The control box of a greenhouse robot hangs between two handle tubes, and this piece forms its four sides. A front panel and a rear cover, each 346 x 228 mm with 20 mm corners and 1.52 mm thick, close it; the screen reaches 26 mm behind the panel's front, a router 24 mm high stands on the rear cover, and cables need about 15 mm between them. The 31.75 mm tubes enter both ends at mid-height and mid-depth and bring the wires, while a signal lamp with a 22 mm neck and two M8 antennas stand on top. Someone may push the top edge with 200 N, water drips from above, and 50 are made a year.

Water comes from above, so the fewest joints belong on top. I wrap one strip of 1.52 mm DC01 steel round all four corners and weld its only seam on the underside.

- **Depth:** 67 mm, which makes the closed box 70 mm. Between screen and router that leaves 18.5 mm for cables.
- **Corners:** rolled to the covers' 20 mm radius, so that front, wall and rear finish flush.
- **Tube holes:** 32.05 mm, for a sliding fit before welding. The 200 N push acts 114 mm above the tubes and twists each weld with 11.4 N·m; in a 1.52 mm wall round a 31.75 mm tube that is about 5 MPa.
- **Top holes:** 22.3 mm for the lamp, toward the left end, and two of 8.2 mm for the antennas, 42 mm apart on the right.

It is laser-cut flat with every hole in place, and powder-coated after welding.

The model, in CadQuery:

```python
"""Console wall. One strip wrapped round four corners, with its seam underneath. The origin is the box's centre; y is up, and z points to the front panel."""

import cadquery as cq

sheet = 1.52
control_hole = 22.3
handle_d = 31.75
console_w = 346
console_h = 228
console_d = 70
console_r = 20
lamp_x, antenna_xs = -115, (75, 117)
seam = 0.4

w, h = console_w / 2, console_h / 2
piece = (
    cq.Workplane("XY")
    .box(console_w, console_h, console_d - 2 * sheet)
    .edges("|Z")
    .fillet(console_r)
    .faces("|Z")
    .shell(-sheet)
)
piece = piece.cut(cq.Workplane("XY", origin=(0, -h, 0)).box(seam, 4 * sheet, console_d))

handle_holes = cq.Workplane("YZ").circle((handle_d + 0.3) / 2).extrude(console_w, both=True)

top = cq.Workplane("XZ", origin=(0, h, 0))
lamp_hole = top.center(lamp_x, 0).circle(control_hole / 2).extrude(2 * sheet, both=True)
antenna_holes = (
    cq.Workplane("XZ", origin=(0, h, 0))
    .pushPoints([(x, 0) for x in antenna_xs])
    .circle(8.2 / 2)
    .extrude(2 * sheet, both=True)
)

result = piece.cut(handle_holes).cut(lamp_hole).cut(antenna_holes)
```
